This is the body of a printer's vertical ram, with the print head at its foot and cables inside. Heights count from the ram's foot, sides from its axis.

- A flange below and a cap above, each 12 mm thick, close it; 1,710 mm overall.
- A plate with guide rails lies on its back, 80 mm from the axis.
- The head's cover straddles it, 160 mm wide inside, with M4 screws on both sides, 62 mm before the axis, at 30 and 112.
- Grommets for 40 mm holes: right side at 520 and 590, front at 50. For a 20 mm hole: back, 24 right, at 50.
- The pellet hose enters at 590 and turns down onto the axis at a 70 mm radius.
- Side lugs at 420 lift 530 N each.
- 30 kg at the foot, 1,310 mm below the guides, accelerates sideways at 1 m/s²; bending 0.05 mm at most.
- 12 a year.

Cover and plate both ask for a body 160 mm wide, and the cables ask for a hollow one. A stock square tube in S235 gives both, and can be welded to flange, cap and plate. It is sawn to 1,686 mm, the length between the two ends.

A 4 mm wall is enough. The tube has I = 10 x 10⁶ mm⁴, so 30 N at 1,310 mm bends it about 0.01 mm, even without help from the plate. A thicker wall would only add weight to lift. It would also take room: from the axis to the inner wall there are 76 mm, and the hose needs 70 for its turn.

The grommet holes lie where the cables pass, and are spread over three sides. The cover's M4 threads are cut straight into the wall, as they hold only sheet metal.

CAD program (CadQuery, mm):

```python
"""Ram tube."""

import cadquery as cq

BUSH_D = 40
RAM_W = 160
RAM_WALL = 4
RAM_L = 1710
RAM_END_T = 12
CABLES_IN_H = 520
HOSE_IN_H = 590
CABLES_OUT_H = 50
SENSOR_IN = (24, 50)
COVER_LAP = 28
COVER_SCREW_HS = (30, 112)
PIPE = (25, 2.5)
SMALL_BUSH_D = PIPE[0] - 2 * PIPE[1]


def bar(width, radius):
    """A square bar with rounded corners, as long as the tube."""
    return (
        cq.Workplane("XY")
        .workplane(offset=RAM_END_T)
        .rect(width, width)
        .extrude(RAM_L - 2 * RAM_END_T)
        .edges("|Z")
        .fillet(radius)
    )


COVER_HOLES = [(COVER_LAP - 10 - RAM_W / 2, h) for h in COVER_SCREW_HS]

half = RAM_W / 2
part = bar(RAM_W, 2 * RAM_WALL).cut(bar(RAM_W - 2 * RAM_WALL, RAM_WALL))

cables_and_hose_in = (
    cq.Workplane("YZ", origin=(half, 0, 0))
    .pushPoints([(0, CABLES_IN_H), (0, HOSE_IN_H)])
    .circle(BUSH_D / 2)
    .extrude(-RAM_WALL)
)
cables_out = (
    cq.Workplane("XZ", origin=(0, -half, 0))
    .center(0, CABLES_OUT_H)
    .circle(BUSH_D / 2)
    .extrude(-RAM_WALL)
)
sensor_in = (
    cq.Workplane("XZ", origin=(0, half, 0))
    .center(*SENSOR_IN)
    .circle(SMALL_BUSH_D / 2)
    .extrude(RAM_WALL)
)
cover_screws = (
    cq.Workplane("YZ")
    .pushPoints(COVER_HOLES)
    .circle(4 / 2)
    .extrude(half, both=True)
)

result = part.cut(cables_and_hose_in).cut(cables_out).cut(sensor_in).cut(cover_screws)
```
